A folding arm has to click into two positions, and I need the spring that does it. The arm turns on a plastic drum of 4.8 mm radius. Two vee notches run along the drum; their flanks stand 25° from the tangent and meet 4.04 mm from the axis.

The spring rests on two flat seats in a plane 6.1 mm from the drum's axis. Measured along that plane from the point nearest the axis, the seats begin 16 mm to one side and 10 mm to the other. End walls stand 1.1 mm beyond each, and lips leave a slot 0.75 mm wide at the seats. There is 7.2 mm of height, and 1.8 mm free behind the seat plane.

Aim for about 15 N in a notch and no more than 40 N on the drum's rim. It gets thousands of folds, outdoors. Four per aircraft, so 400,000 a year.

A plain strip with a vee nose does this without any fixing: it lies loose on the seats, and the end walls trap it. It is stamped from hard 301 stainless, which resists weather and needs no heat treatment afterwards.

The strip is 0.5 x 7 mm and 28 mm long. On supports 16 and 10 mm from the nose it gives about 40 N/mm. The nose rises 1.8 mm above the strip, so it is bent 0.5 mm in a notch and 1 mm on the rim, less the hinge's play. With 0.1 mm of play that makes 16 N and 36 N.

At 36 N the bending moment is 36 x 16 x 10 / 26 = 222 N mm, or 760 MPa in the strip. That is high, but within hard-rolled 301.

The nose has a 2.5 mm outer radius and 30° flanks, steeper than the notch's. So only the round part touches the notch, whose flanks draw it toward the middle.

The part in CadQuery (millimetres):

```python
"""Detent leaf."""

import math
import cadquery as cq

PIVOT_X = 26.5
ROOT_R = 4.8
NOTCH_DEPTH = 0.5
LEAF_T, LEAF_H, LEAF_SEATS, LEAF_OVER = 0.5, 7, (-16, 10), 1  # the seats lie before and behind the nose
LEAF_X, LEAF_BEND_R, LEAF_FLANK, LEAF_PRELOAD = 20.4, 2, 30, 0.5
LEAF_NOSE = PIVOT_X - ROOT_R + NOTCH_DEPTH + LEAF_PRELOAD - LEAF_X - LEAF_T
LEAF_ENDS = (LEAF_SEATS[0] - LEAF_OVER, LEAF_SEATS[1] + LEAF_OVER)


def make_detent_leaf():
    """A strip with a vee nose at x = 0."""
    flank, outer, (fore, aft) = math.radians(LEAF_FLANK), LEAF_BEND_R + LEAF_T, LEAF_ENDS
    crest = LEAF_NOSE + outer * (1 / math.cos(flank) - 1)
    foot, slide = crest / math.tan(flank), LEAF_T * math.tan(flank / 2)
    profile = [(fore, 0, 0), (slide - foot, 0, outer), (0, crest + LEAF_T - LEAF_T / math.cos(flank), LEAF_BEND_R), (foot - slide, 0, outer), (aft, 0, 0),
               (aft, LEAF_T, 0), (foot, LEAF_T, LEAF_BEND_R), (0, crest + LEAF_T, outer), (-foot, LEAF_T, LEAF_BEND_R), (fore, LEAF_T, 0)]
    leaf = cq.Workplane("XZ").polyline([(x, z) for x, z, _ in profile]).close().extrude(LEAF_H / 2, both=True)
    for x, z, radius in profile:
        if radius:
            leaf = leaf.edges(cq.selectors.NearestToPointSelector((x, 0, z))).fillet(radius)
    return leaf


result = make_detent_leaf()
```
